The fork rolls at the end of a robot's forearm and carries the bending wrist body. Positions are from the wrist centre.
- Behind, at 312 mm: reducer output 190 across, twelve M10 screws in two groups on a 172 circle, 3,700 N m peak.
- Left, at 116 mm: wrist reducer output, twelve M10 on a 116 circle, 3,000 N m peak.
- Right, from 121 to 134 mm, same axis: ball bearing 125 x 13.
- Both reducers' screws: class 10.9, on hard washers 20 across.
- The wrist body is a ball of radius 112 with a neck of radius 90, which widens to a collar of radius 96 between 132 and 142 mm out. It swings 127° each way, then meets buffers 32 across and 16 high.
- Bearing cartridges, 68 across, enter from the left 240 mm behind the centre and from the right 168 mm behind. Mitre gears turn in oil between them.
- Belts run outside, beyond 140 mm to either side.
- The fork also carries a cover (twelve M6) and a belt idler (M8) on each side, a 47 mm bearing in the middle of the left cheek, a 21 mm needle bearing 160 mm behind, M16 oil plugs above and below, and on the right two M8 mastering gauges, 365 mm behind and 104 mm ahead.
- Load: 180 kg, 470 mm ahead.
- Low weight; 400 a year, no permanent moulds.

Low weight and inner gear rooms call for a cored aluminium casting: A356 in sand, parted through both axes, then milled.

Two cheeks hold the wrist body, so the load doesn't hang on the reducer alone. Their outer faces lie 138 mm out, 2 mm short of the belts. Under the left cheek's screw heads 10 mm of metal remain. Twelve M10 at about 45 kN grip 12 x 45 x 0.15 x 0.058 = 4.7 kN m, above the 3.0 peak. The rear flange is 18 mm thick, and its screws grip 7.0 kN m against 3.7. Flats above and below the neck give the driver room.

The throat is cut to the neck's path at 127° with 5 mm to spare. The buffers sit in 38 mm seats, which leave 3 mm all round for them to bulge.

The cartridge seats are bored from outside into the gear room.

CAD program (FreeCAD, mm):

```python
"""Wrist fork, from the wrist centre: x ahead, y left, z up. A4 rolls it, A5 swings the wrist body, A6 turns the tool."""

import math
import FreeCAD as App
import Part
from FreeCAD import Vector

FOREARM_LENGTH = 1300
TRAVEL = {"A5": (-125, 125)}
STOCK = 3  # on cast faces that are machined
BOND = 0.03
PITCH = {3: 0.5, 4: 0.7, 5: 0.8, 6: 1, 8: 1.25, 10: 1.5, 12: 1.75, 16: 2, 24: 3}
TAP_DRILL = {3: 2.5, 4: 3.3, 5: 4.2, 6: 5, 8: 6.8, 10: 8.5, 12: 10.2, 16: 14, 24: 21}
CLEAR = {3: 3.4, 4: 4.5, 5: 5.5, 6: 6.6, 8: 9, 10: 11, 12: 13.5, 16: 17.5, 24: 26}
DOWEL_D = 10
DOWEL_DEPTH = 13
REDUCER = {
    "A4": {"out_d": 190, "face": 43, "out_pcd": 172, "out_angles": [g + 15 * k for g in (52.5, 232.5) for k in range(6)], "pin_pcd": 150, "pin_angles": (25,)},
    "A5": {"out_pcd": 116, "out_angles": range(15, 360, 30), "pin_pcd": 76, "pin_angles": (0,)},
}
OVERRUN = 2
A5_STOP_R = 113
A5_STOP_Y = 7
WRIST_BUFFER_H = 16
WRIST_BUFFER_ROOM = 38
GAUGE_REACH = 15
GAUGE_LUG = 11
A4_GAUGE_X = -365
A5_GAUGE_X = 104
NOSE_X = 558
EXTENSION_L = 260
HOUSING_L = 127
HOUSING_D = 238
HOUSING_X = NOSE_X + EXTENSION_L
CHEEK_IN, CHEEK_OUT, CHEEK_R, CHEEK_TAIL_R = 116, 138, 88, 69
COVER_INSET = 9
HOSE_BAR_X = -160
BEND_APEX, TURN_APEX = -240, -168  # the mitre pairs of A5 and A6
NECK_D, NECK_SEAT_X, NECK_FLAT_Z = 200, -294, 58
BALL_R = 112
SWING_NECK_R = 90
THROAT = [(0, 0), (SWING_NECK_R + 5, 0), (SWING_NECK_R + 5, 120), (SWING_NECK_R + 13, 130), (SWING_NECK_R + 13, 260), (0, 260)]  # room for the wrist body's neck and collar at the stops
CARTRIDGE_D, CARTRIDGE_FLANGE_D, CARTRIDGE_PCD, CARTRIDGE_Z = 68, 100, 83, (50, 114, 134)
A5_SEAT_Y = 126
PULLEY_D = 64.8
IDLER_D = 54.6
IDLER_X = -90
IDLER_THROW = 8
SMALL_BEARING = (25, 47, 12)
TIP_BEARING_D, TIP_BEARING_W, TIP_BEARING_X, TIP_BEARING_WALL = 21, 12, TURN_APEX + 8, 6.5
X, Y, Z = Vector(1, 0, 0), Vector(0, 1, 0), Vector(0, 0, 1)
WAY = {"+X": X, "-X": -X, "+Y": Y, "-Y": -Y, "+Z": Z, "-Z": -Z}
CENTRE = ((0, 0),)


def point(axis, level, u=0, v=0):
    """The point at level along an axis; u and v are its other two coordinates, in the order x, y, z."""
    return Vector(*{"X": (level, u, v), "Y": (u, level, v), "Z": (u, v, level)}[axis])


def spots(way, level, points=CENTRE):
    """Places on a face that looks along way, each with its z pointing out of the face."""
    out, across = WAY[way], Y if way[1] == "X" else X
    turn = App.Rotation(across, out.cross(across), out, "ZXY")
    return [App.Placement(point(way[1], level, *p), turn) for p in points]


def spot(way, level, at=(0, 0)):
    return spots(way, level, [at])[0]


def shift(x, y):
    return App.Placement(Vector(x, y, 0), App.Rotation())


def turn(axis, angle):
    return App.Placement(Vector(0, 0, 0), App.Rotation(axis, angle))


def circle_of(pcd, angles, centre=(0, 0)):
    """Points on a pitch circle: at these angles, or so many evenly, straddling the axes."""
    if isinstance(angles, int):
        angles = [(k + 0.5) * 360 / angles for k in range(angles)]
    return [(centre[0] + pcd / 2 * math.cos(math.radians(a)), centre[1] + pcd / 2 * math.sin(math.radians(a))) for a in angles]


def corners(w, h, centre=(0, 0), *radius):
    return [(centre[0] + i * w / 2, centre[1] + j * h / 2, *radius) for i, j in ((-1, -1), (1, -1), (1, 1), (-1, 1))]


def drawn(points):
    """A polygon; a number after a point rounds that corner."""
    runs = []
    for k, (corner, *radius) in enumerate(points):
        if radius:
            r = radius[0]
            back = (points[k - 1][0] - corner).normalize()
            ahead = (points[(k + 1) % len(points)][0] - corner).normalize()
            half = back.getAngle(ahead) / 2
            reach = r / math.tan(half)
            middle = corner + (back + ahead).normalize() * (r / math.sin(half) - r)
            runs.append([corner + back * reach, middle, corner + ahead * reach])
        else:
            runs.append([corner])
    edges = []
    for run, following in zip(runs, runs[1:] + runs[:1]):
        if len(run) == 3:
            edges.append(Part.Arc(*run).toShape())
        edges.append(Part.LineSegment(run[-1], following[0]).toShape())
    return Part.Face(Part.Wire(edges))


def outline(axis, level, points):
    return drawn([(point(axis, level, *p[:2]), *p[2:]) for p in points])


def track(axis, level, a, ra, b, rb):
    """Two circles and their tangents."""
    along = math.atan2(b[1] - a[1], b[0] - a[0])
    lean = math.acos((ra - rb) / math.hypot(b[0] - a[0], b[1] - a[1]))

    def on(centre, r, angle):
        return point(axis, level, centre[0] + r * math.cos(angle), centre[1] + r * math.sin(angle))

    a_left, a_end, a_right = (on(a, ra, along + t) for t in (lean, math.pi, -lean))
    b_left, b_end, b_right = (on(b, rb, along + t) for t in (lean, 0, -lean))
    return Part.Face(Part.Wire([
        Part.Arc(a_left, a_end, a_right).toShape(),
        Part.LineSegment(a_right, b_right).toShape(),
        Part.Arc(b_right, b_end, b_left).toShape(),
        Part.LineSegment(b_left, a_left).toShape()]))


def revolved(axis, points):
    """A half section, its points as radius and level, turned about the axis."""
    along, out = WAY["+" + axis], Z if axis != "Z" else X
    profile = drawn([(out * p[0] + along * p[1], *p[2:]) for p in points])
    return profile.revolve(Vector(0, 0, 0), along, 360)


def placed(tool, places):
    return [tool.transformed(place.toMatrix()) for place in places]


def planed(places, length, width):
    return placed(Part.makeBox(length, width, STOCK + 0.5, Vector(-length / 2, -width / 2, 0)), places)


def bored(places, d, depth):
    """An H7 seat with a lead-in."""
    r = d / 2
    return placed(revolved("Z", [(0, -depth), (r, -depth), (r, -0.5), (r + 1, 0.5), (0, 0.5)]), places)


def drilled(places, d, depth, above=0):
    return placed(Part.makeCylinder(d / 2, depth + above + 0.5, Vector(0, 0, -depth)), places)


def faced(places, d):
    """A round face."""
    return drilled(places, d, 0, STOCK)


def reamed(places, d, depth):
    r = d / 2
    pilot, floor = r - 0.25, -depth - 1
    tip = floor - (pilot - 0.2) * math.tan(math.radians(20))
    return placed(revolved("Z", [(0, tip), (0.2, tip), (pilot, floor), (pilot, -depth), (r, -depth), (r, 0.5), (0, 0.5)]), places)


def sunk(places, d, above):
    """A flat seat for a screw's head."""
    return drilled(places, d, 0, above)


def tapped(places, m, depth):
    r, drill, floor = m / 2, TAP_DRILL[m] / 2, -depth - 2 * PITCH[m]
    return placed(revolved("Z", [(0, floor), (drill, floor), (drill, -depth), (r, -depth), (r, 0.5), (0, 0.5)]), places)


def slotted(places, length, width, above):
    r = width / 2
    return placed(track("Z", 0, (r - length / 2, 0), r, (length / 2 - r, 0), r).extrude(Z * (above + 0.5)), places)


def output_holes(axis):
    return circle_of(REDUCER[axis]["out_pcd"], REDUCER[axis]["out_angles"])


def dowel_holes(axis):
    return circle_of(REDUCER[axis]["pin_pcd"], REDUCER[axis]["pin_angles"])


def gauge_seat(places):
    return sunk(places, 22, STOCK) + tapped(places, 8, GAUGE_LUG + 3)


def plug_seat(places, depth):
    return sunk(places, 24, STOCK) + tapped(places, 16, depth)


STOP_ANGLES = {axis: (low - OVERRUN, high + OVERRUN) for axis, (low, high) in TRAVEL.items()}
FORK_FACE_X = HOUSING_X + HOUSING_L + REDUCER["A4"]["face"] - FOREARM_LENGTH
CARTRIDGE_HOLES = circle_of(CARTRIDGE_PCD, 4)
WRIST_COVER_HOLES = [*circle_of(2 * (CHEEK_R - COVER_INSET), (-85, -30, 30, 85)), *circle_of(2 * (CHEEK_TAIL_R - COVER_INSET), (95, 150, 210, 265), (BEND_APEX, 0)),
                     *((x, side * (CHEEK_R - COVER_INSET - x / BEND_APEX * (CHEEK_R - CHEEK_TAIL_R))) for x in (-80, HOSE_BAR_X) for side in (-1, 1))]
IDLERS = [spot(way, side * CHEEK_OUT, (IDLER_X, 0)) * shift(0, (PULLEY_D - IDLER_D) / 2 + IDLER_THROW) for way, side in (("+Y", 1), ("-Y", -1))]
FORK_PLUGS = [spot(way, side * (NECK_FLAT_Z - 3), (-200, 0)) for way, side in (("+Z", 1), ("-Z", -1))]  # the mitre gears share the oil of A4
A5_NOTCH_Y = GAUGE_REACH - GAUGE_LUG - CHEEK_IN
A5_BUFFERS = [turn(Y, angle) * spot(way, side * (SWING_NECK_R + WRIST_BUFFER_H), (A5_STOP_R, A5_STOP_Y)) for angle, way, side in zip(STOP_ANGLES["A5"], ("-Z", "+Z"), (1, -1))]
FORK_GAUGES = [spot("-Y", -HOUSING_D / 2 - GAUGE_REACH, (A4_GAUGE_X, 0)), spot("-Y", A5_NOTCH_Y - GAUGE_REACH, (A5_GAUGE_X, 0))]


def cartridge_seat(way, x=0):
    place = spot(way, int(way[0] + "1") * CARTRIDGE_Z[1], (x, 0))
    return bored([place], CARTRIDGE_D, 96) + tapped([place * shift(*p) for p in CARTRIDGE_HOLES], 6, 15)


FORK_CUTS = [
    # cover faces
    *planed(spots("+Y", CHEEK_OUT, [(-110, 0)]) + spots("-Y", -CHEEK_OUT, [(-110, 0)]), 410, 184),
    # cartridge recesses
    *drilled([spot("+Y", CHEEK_OUT, (BEND_APEX, 0)), spot("-Y", -CHEEK_OUT, (TURN_APEX, 0))], CARTRIDGE_FLANGE_D + 1, CHEEK_OUT - CARTRIDGE_Z[1]),
    *cartridge_seat("+Y", BEND_APEX), *cartridge_seat("-Y", TURN_APEX),
    # A5 output screws and their seats
    *sunk(spots("+Y", A5_SEAT_Y, output_holes("A5")), 22, CHEEK_OUT - A5_SEAT_Y),
    *drilled(spots("+Y", A5_SEAT_Y, output_holes("A5")), CLEAR[10], 15),
    # A5 pilot
    *bored(spots("+Y", CHEEK_OUT), SMALL_BEARING[1] + BOND, 27),  # the input's bearing stands half in here and half in the reducer, and centres it
    # A5 dowel
    *reamed(spots("+Y", CHEEK_OUT, dowel_holes("A5")), DOWEL_D, 26),
    # A6 cartridge hole
    *drilled(spots("-Y", -CHEEK_OUT), 118, 24),
    # A5 bearing seat
    *bored(spots("-Y", -CHEEK_OUT), 125 + BOND, 17),
    # cover screws
    *tapped(spots("+Y", CHEEK_OUT, WRIST_COVER_HOLES) + spots("-Y", -CHEEK_OUT, WRIST_COVER_HOLES), 6, 14),
    # idler screws
    *tapped(IDLERS, 8, 14),
    # turn shaft bearing
    *reamed(spots("-X", TIP_BEARING_X), TIP_BEARING_D, TIP_BEARING_W),
    # flange rim
    *faced(spots("-X", FORK_FACE_X - 3), NECK_D + 10),
    # A4 output seat
    *faced(spots("-X", FORK_FACE_X), REDUCER["A4"]["out_d"]),
    # A4 output screws
    *drilled(spots("-X", FORK_FACE_X, output_holes("A4")), CLEAR[10], 22),
    # A4 dowel
    *reamed(spots("-X", FORK_FACE_X, dowel_holes("A4")), DOWEL_D, DOWEL_DEPTH),
    # A5 output face and A4 screw seats
    *(tool for way, side in (("+Z", 1), ("-Z", -1)) for tool in (
        *slotted([spot(way, -side, (0, CHEEK_IN - 9))], 190, 18, CHEEK_R),
        *slotted([spot(way, side * (NECK_FLAT_Z - 2), (NECK_SEAT_X + 9, 0)) * turn(Z, 90)], 146, 18, 44))),
    *plug_seat(FORK_PLUGS, depth=23), *gauge_seat(FORK_GAUGES)]
FORK_SLOPE_CUTS = sunk(A5_BUFFERS, WRIST_BUFFER_ROOM, WRIST_BUFFER_H)  # buffer seat


def fork_casting():
    fork = track("Y", -CHEEK_OUT - STOCK, (0, 0), CHEEK_R, (BEND_APEX, 0), CHEEK_TAIL_R).extrude(Y * (2 * (CHEEK_OUT + STOCK)))
    fork = fork.fuse(revolved("X", [(0, FORK_FACE_X - 6), (NECK_D / 2, FORK_FACE_X - 6), (NECK_D / 2, -270, 60), (84, -190), (0, -190)]))
    rise = 2 * STOCK - 0.5
    draft = Part.makeCone(NECK_D, 0, 2 * rise, Vector(NECK_SEAT_X + 3 * STOCK - 2 * rise, 0, 0), X)
    for side in (-1, 1):  # room for the driver on the A4 screws
        room = outline("X", NECK_SEAT_X + STOCK, [(-62, side * NECK_FLAT_Z, 6), (62, side * NECK_FLAT_Z, 6), (120, side * 112), (-120, side * 112)]).extrude(X * 200)
        fork = fork.cut(room.cut(draft))
    throat = revolved("X", THROAT)
    for angle in STOP_ANGLES["A5"]:
        fork = fork.cut(throat.rotated(Vector(0, 0, 0), Y, angle))
    fork = fork.cut(revolved("Y", [(0, -CHEEK_IN), (72, -CHEEK_IN), (BALL_R + 6, -55, 60), (BALL_R + 6, CHEEK_IN + 2, 5), (0, CHEEK_IN + 2)]))
    fork = fork.cut(outline("Y", -CHEEK_IN, [(-20, 0), (-100, 110), (100, 110), (100, -110), (-100, -110)]).extrude(Y * (2 * CHEEK_IN + 2)))
    fork = fork.fuse(Part.makeCylinder(156 / 2, 10, point("Y", CHEEK_IN - STOCK), Y))
    for gauge, root in zip(FORK_GAUGES, (70, -34)):
        lug = track("Z", 2, (0, 0), 14, (root, 0), 26).transformed(gauge.toMatrix())
        fork = fork.fuse(lug.extrude(Y * (GAUGE_LUG + 2)))
    fork = fork.removeSplitter()
    fork = fork.cut(revolved("X", [(0, -330), (37, -330), (37, TURN_APEX + 8, 20), (0, TURN_APEX + 8)]))
    fork = fork.cut(Part.makeCylinder(60 / 2, 150, point("Y", 0, BEND_APEX), Y))
    fork = fork.cut(Part.makeCylinder(60 / 2, 150, point("Y", -TIP_BEARING_D / 2 - TIP_BEARING_WALL, TURN_APEX), -Y))  # ends short of the tip bearing's seat
    fork = fork.cut(Part.makeCylinder(108 / 2, 150, point("Y", 0), -Y))
    fork = fork.cut(Part.makeCylinder(52 / 2, 100, point("Y", 48, -157), Y))  # lightening pockets
    fork = fork.cut(outline("Y", -48, corners(60, 76, (-258, 0), 26)).extrude(Y * -100))
    return fork


result = fork_casting().cut(FORK_CUTS + FORK_SLOPE_CUTS).removeSplitter()
Part.show(result)
```
